Two small rollers lead a 54 mm plastic film off its supply roll. We need the part that carries their bearings, one at each end of the rollers, ideally the same piece for both ends.

Datum: an M4 thread in the end of a support block. The block's face reaches 14 mm left, 6 mm right, 7 mm up and 13 mm down from it.
- Roller axes: 24 mm right and 3 mm down; 41 mm right and 11 mm down.
- Bearings: 5 x 16 x 5 mm, with a flange of 18 x 1 mm that lies on the part's inner face.
- Keep clear of the full film roll, 79 mm in radius, about an axis 58 mm right and 120 mm down.

The film pulls with about 3 N on each side of a roller. Two per machine, 60 a year.

This is a flat plate with two accurate holes, so I laser cut it from 5 mm aluminium 6061 and ream the bearing seats in a jig. A laser-cut hole is too rough to press a bearing into. The 5 mm takes in the whole 4 mm of bearing behind its flange.

The roller axes are only 18.8 mm apart. That leaves 2.8 mm of metal between the 16 mm seats, and the 18 mm flanges just clear each other. The outline follows the two seats with at least 2 mm round them, then runs back to the block.

One M4 screw holds the plate. The film's 6 N at 41 mm tries to turn it with 0.25 N m, which friction under the screw holds. The single screw also lets the fitter square the rollers to the film before tightening. With no bend and no countersink, the same plate serves at both ends.

The model, in OpenSCAD:

```openscad
// Guide cheek. The origin is on the film roll's axis, with x to the right and z up; the brief's datum, the M4 thread, is at x = -58, z = 120.

$fn = 96;

CLEAR_M4 = 4.5;  // ISO 273 medium

BEARING_GRIP = 0.01;
GUIDE_ROLLERS = [[-34, 117], [-17, 109]];
GUIDE_CHEEK_T = 5;
GUIDE_BLOCK_SCREW = [-58, 120];

function unit(v) = v / norm(v);

// The arc that rounds corner p between its neighbours a and b.
function rounded(a, p, b, radius) =
    let (
        u = unit(a - p),
        v = unit(b - p),
        half = acos(u * v) / 2,
        centre = p + unit(u + v) * radius / sin(half),
        start = p + u * radius / tan(half) - centre,
        from = atan2(start.y, start.x),
        turn = sign(u.y * v.x - u.x * v.y) * (180 - 2 * half),
        steps = ceil($fn * abs(turn) / 360)
    )
    [for (i = [0 : steps])
        let (angle = from + turn * i / steps)
        centre + radius * [cos(angle), sin(angle)]];

// A polygon through corners [u, v, radius].
module outline(corners) {
    n = len(corners);
    points = [for (c = corners) [c[0], c[1]]];
    polygon([
        for (i = [0 : n - 1])
            each rounded(points[(i + n - 1) % n], points[i], points[(i + 1) % n], corners[i][2])
    ]);
}

module holes(d, spots) {
    for (at = spots)
        translate(at)
            circle(d = d);
}

// The profile is drawn in (x, z).
translate([0, GUIDE_CHEEK_T, 0])
    rotate([90, 0, 0])
        linear_extrude(GUIDE_CHEEK_T)
            difference() {
                outline([
                    [-64, 114, 2], [-46, 112, 3], [-16, 96, 5], [-5, 105, 3],
                    [-5, 116, 3], [-56, 140, 2], [-64, 134, 2]
                ]);
                holes(16 - BEARING_GRIP, GUIDE_ROLLERS);  // bearings F625
                holes(CLEAR_M4, [GUIDE_BLOCK_SCREW]);
            }
```
